An upper tray of a delivery robot cantilevers back from an upright aluminium post, 70 mm wide, and this part carries it. Lengths run from the post's rear face, heights from the plane on which the tray sits. Each flank of the post has 4 mm dowels 5 and 25 mm ahead of that face, 26.5 mm down, and M5 threads 13 and 22.5 mm ahead, 14 and 39 mm down. Two cross beams, with M5 threads 24 mm to each side, rest on the part 77 and 227 mm behind the face; the tray's own screws come 32, 99 and 248 mm behind, all 24 mm to each side. A cover below leaves 48 mm of depth as far as 47 mm back, from there falling evenly to 8 mm at 323 mm back. The tray weighs about 1.8 kg and carries 5 kg, at worst on its rear edge, 354 mm back. It slides on from behind. The need is 8,000 a year.

The load is a bending moment that grows toward the post, and the cover's depth grows the same way. An inverted channel with tapering webs fits both: 2.5 mm DC01, laser cut, bent twice and zinc plated.

With its webs the arm is 12.5 mm deep at the tail and 46 mm near the post. They straddle it with 0.3 mm on each side, and the screws draw them in. At worst the moment is about 21 N m at the first screw holes. The two webs keep 818 mm³ there, so they bend at 26 MPa.

Each web has a slot that opens forward with a lead-in. It slides onto both dowels, which set the tray level before any screw is in; four M5 screws a side then clamp it. The top sheet stops short of the post, and only the webs run on along its flanks. The flat top carries the beams and all the tray's holes.

The model, in CadQuery:

```python
"""Tray arm. x forward, y left, z up; the post, here called the spine, has its rear face at x = 147, and the tray sits at z = -11."""

import cadquery as cq

SIDES = (1, -1)  # left, right
CLEAR = {3: 3.4, 4: 4.5, 5: 5.5, 6: 6.6, 10: 10.5}


def pair(*spots):
    """Each (x, y, ...) on the left, then on the right."""
    return [(x, side * y, *rest) for side in SIDES for x, y, *rest in spots]


DOWEL_D = 4
DOWEL_PLAY = 0.2
SPINE_HALF = 35
CHEEK_Y = SPINE_HALF + 0.3  # inner face of each web
BOSS_Z = -11
KEEL_SCREWS = pair((48, 24))
TRAY_ARM_T, TRAY_ARM_X = 2.5, (-140, 128, 176)  # tail, end of its top, end of its webs
TRAY_ARM_HALF = CHEEK_Y + TRAY_ARM_T  # the webs straddle the spine with 0.6 of room, led by its round corners; the screws draw their long free ends in
TRAY_WEB = [(TRAY_ARM_X[0], -23.5), (112, -57)]
TRAY_BOLTS = [(x, z) for x in (160, 169.5) for z in (-25, -50)]
TRAY_DOWELS = [(x, -37.5) for x in (152, 172)]  # a slot in each web runs onto them and sets the tray level
BEAM_X = (-80, 70)
BEAM_Y = 24
BEAM_SCREWS = pair(*[(x, BEAM_Y) for x in BEAM_X])
TOP_SCREWS = pair((-101, 24), (115, 24))


def dowel_slot(x, z, mouth):
    """It opens forward with a lead-in, and its round end stops on the dowel at x."""
    half = (DOWEL_D + DOWEL_PLAY) / 2
    x += DOWEL_PLAY / 2
    return (
        cq.Workplane("XZ")
        .moveTo(x, z - half)
        .lineTo(mouth - 1.5, z - half)
        .lineTo(mouth + 0.5, z - half - 2)
        .lineTo(mouth + 0.5, z + half + 2)
        .lineTo(mouth - 1.5, z + half)
        .lineTo(x, z + half)
        .threePointArc((x - half, z), (x, z - half))
        .close()
        .extrude(TRAY_ARM_HALF + 1, both=True)
    )


TRAY_ARM_HOLES = ((TOP_SCREWS + KEEL_SCREWS, CLEAR[4]), (BEAM_SCREWS, CLEAR[5]))


def tray_side():
    """The outline of a tray's arm in x and z; its front end is bolted to the spine's flank."""
    (tail, top_end, end), low = TRAY_ARM_X, TRAY_WEB[1][1]
    web_top = BOSS_Z - 2 * TRAY_ARM_T - 2
    return [(tail, BOSS_Z), *TRAY_WEB, (end, low), (end, web_top), (top_end, web_top), (top_end, BOSS_Z)]


t = TRAY_ARM_T

# the room between the webs, with the inner radius of the bends
inside = (
    cq.Workplane("XY", origin=(0, 0, BOSS_Z - t))
    .rect(400, 2 * CHEEK_Y)
    .extrude(-60)
    .edges("|X and >Z")
    .fillet(t)
)

arm = (
    cq.Workplane("XZ")
    .polyline(tray_side())
    .close()
    .extrude(TRAY_ARM_HALF, both=True)
    .edges("|X and >Z")
    .fillet(2 * t)
    .cut(inside)
)

bolts = cq.Workplane("XZ").pushPoints(TRAY_BOLTS).circle(CLEAR[5] / 2).extrude(TRAY_ARM_HALF + 1, both=True)
arm = arm.cut(bolts).cut(dowel_slot(*TRAY_DOWELS[0], TRAY_ARM_X[2]))

for spots, d in TRAY_ARM_HOLES:
    arm = arm.cut(cq.Workplane("XY", origin=(0, 0, BOSS_Z)).pushPoints(spots).circle(d / 2).extrude(-t))

result = arm
```
